Visitors see six tall motors, each with a dark channel-shaped cover over its plugs. We want a clean, light face on the front of that cover, which also hides the cover's flanges and screws from the front.

The cover's front face is flat, 182 mm wide and 990 mm long. Its flanges spread to 112 mm either side of the centre line, 74 mm behind the front face. Four M6 button screws hold them, 102 mm either side of the centre line, at 255 mm below and 145 mm above mid-length. Service staff must be able to undo these screws with a long hex key while your part stays in place. It carries only its own weight, but moves with the motor at up to 1 g. Twelve a year.

This is a flat sheet, 230 mm wide and as long as the cover. The flanges measure 224 mm across, so the sheet hides them with 3 mm to spare on each side.

Four 10 mm holes sit exactly over the flange screws. They let a hex key through, but as drawn they don't hide the screws: from straight in front, a 10 mm hole shows about 90% of a 10.5 mm head. Before the plate goes into use, each hole must get a white push-in plug for a 10 mm hole in 2 mm sheet, which staff pull out to reach the screw. Each hole leaves 8 mm of sheet to the edge.

I use 2 mm aluminium 5052-H32. It overhangs the cover by 24 mm on each side, and at that thickness the overhang stays flat, while the whole plate weighs about 1.2 kg. That is light enough to glue to the cover, so there are no screws of its own on the face.

It is cut in one pass, with 8 mm corner radii because people work beside it, and painted white.

The part in FreeCAD (millimetres):

```python
"""Cover plate. With a hole over each of the cover's screws, for the driver."""

import FreeCAD as App
import Part
from FreeCAD import Vector

COVER_T, COVER_L, COVER_W, COVER_FLANGE, COVER_SCREW_T, SIGN_W = 260, 990, 180, 22, (500, 900), 230


def pair(distance):
    return (-distance / 2, distance / 2)


COVER_SCREW_X = COVER_W / 2 + COVER_FLANGE / 2 + 1
COVER_SPOTS = [(x, t - COVER_T - COVER_L / 2) for x in pair(2 * COVER_SCREW_X) for t in COVER_SCREW_T]
w = SIGN_W
length = COVER_L
t = 2
d = 10
corner = 8
x = 0
y = 0

flat = Part.makeBox(w, length, t, Vector(x - w / 2, y - length / 2, 0))
flat = flat.makeFillet(corner, [e for e in flat.Edges if e.BoundBox.ZLength > t / 2])
holes = [Part.makeCylinder(d / 2, t + 2, Vector(sx, sy, -1)) for sx, sy in COVER_SPOTS]

result = flat.cut(holes)
Part.show(result)
```
